This cover closes the middle bay of a noisy machine on its front and rear, 800 a year, and one person has to take it off with a key and lift it away; it may weigh 20 kg. The opening is 584 mm wide between two uprights, whose seats lie 25 mm behind the outer skin, and the roof's lip hangs down to 1,155 mm above the floor. The cover stands on two 8 mm pins, 189 mm to each side of the centre and 17 mm in from the skin, whose collars are at 78 mm and whose tips rise 14 mm higher. It is held by two bought quarter-turn latches, with a 22.5 mm cut-out flattened to 20.2 mm and a cam that reaches 35 mm, which catch behind a rail whose lower edge is at 1,120 mm. Its back takes a glued sheet of 12 mm sound-absorbing foam.

With a lip just above it, this cover can't simply be lifted 14 mm off its pins. It is 1,074 mm tall and ends 3 mm under the lip, so its top is first tipped out and then the cover is raised.

It is a shallow pan of 2 mm DC01 sheet, laser-cut, folded on four sides and powder-coated. The 25 mm flanges stiffen the face and reach the uprights' seats. At 578 mm wide it has 3 mm of gap on each side. The bottom flange has 9 mm holes, which leave the 8 mm pins play for the tipping.

The latches sit 50 mm below the top edge, at 1,102 mm. Their cams then reach 1,137 mm and lap the rail by 17 mm.

The unfolded sheet is about 0.70 m², so the steel weighs 0.70 x 2 x 7.85 = 11 kg. The plain face leaves the foam a flat bed.

The model, in CadQuery:

```python
"""Centre panel."""

import cadquery as cq

H = 1175
SKIN_T = 2
BASE_H = 75
ROOF_LIP = 20
DEPTH = 25
GAP = 3
COLUMN_X = (-278, 360)
RIB = 54
LOW_Z = BASE_H + GAP
TOP_Z = H - ROOF_LIP - GAP
MID_W = COLUMN_X[1] - COLUMN_X[0] - RIB - 2 * GAP
LATCH_DROP = 50
LATCH_MID = 172
PIN_IN, PIN_END = 17, 100  # locator pins, from a panel's face and sides


def folded(plane, t, across, along, depth):
    """A sheet with two opposite flanges folded back; the inside radius is t."""
    x, r = across / 2, 2 * t
    sheet = (
        cq.Workplane(plane)
        .moveTo(-x, depth)
        .lineTo(-x, r)
        .tangentArcPoint((r - x, 0), relative=False)
        .lineTo(x - r, 0)
        .tangentArcPoint((x, r), relative=False)
        .lineTo(x, depth)
        .lineTo(x - t, depth)
        .lineTo(x - t, r)
        .tangentArcPoint((x - r, t), relative=False)
        .lineTo(r - x, t)
        .tangentArcPoint((t - x, r), relative=False)
        .lineTo(t - x, depth)
        .close()
        .extrude(along / 2 - 2 * t, both=True)
    )
    # beyond the bends the flanges run on, almost to the corners
    flanges = (
        cq.Workplane(plane)
        .pushPoints([(t / 2 - x, (r + depth) / 2), (x - t / 2, (r + depth) / 2)])
        .rect(t, depth - r)
        .extrude(along / 2 - t - 0.2, both=True)
    )
    return sheet.union(flanges)


def pan(t, length, width, depth):
    """An upright sheet with its face on y = 0 and four flanges folded back, corner to corner."""
    return folded("XY", t, length, width, depth).union(folded("ZY", t, width, length, depth))


def pins(width):
    return [(PIN_END - width / 2, PIN_IN), (width / 2 - PIN_END, PIN_IN)]


width = MID_W
top = TOP_Z
latch = LATCH_MID

sheet = pan(SKIN_T, width, top - LOW_Z, DEPTH).translate((0, 0, (LOW_Z + top) / 2))

pin_holes = (
    cq.Workplane("XY", origin=(0, 0, LOW_Z))
    .pushPoints(pins(width))
    .circle(9 / 2)
    .extrude(SKIN_T)
)

# standard cut-out of a quarter-turn latch
latch_points = [(-latch, top - LATCH_DROP), (latch, top - LATCH_DROP)]
latch_holes = (
    cq.Workplane("XZ")
    .pushPoints(latch_points)
    .circle(22.5 / 2)
    .extrude(-SKIN_T)
    .intersect(cq.Workplane("XZ").pushPoints(latch_points).rect(20.2, 23).extrude(-SKIN_T))
)

result = sheet.cut(pin_holes).cut(latch_holes)
```
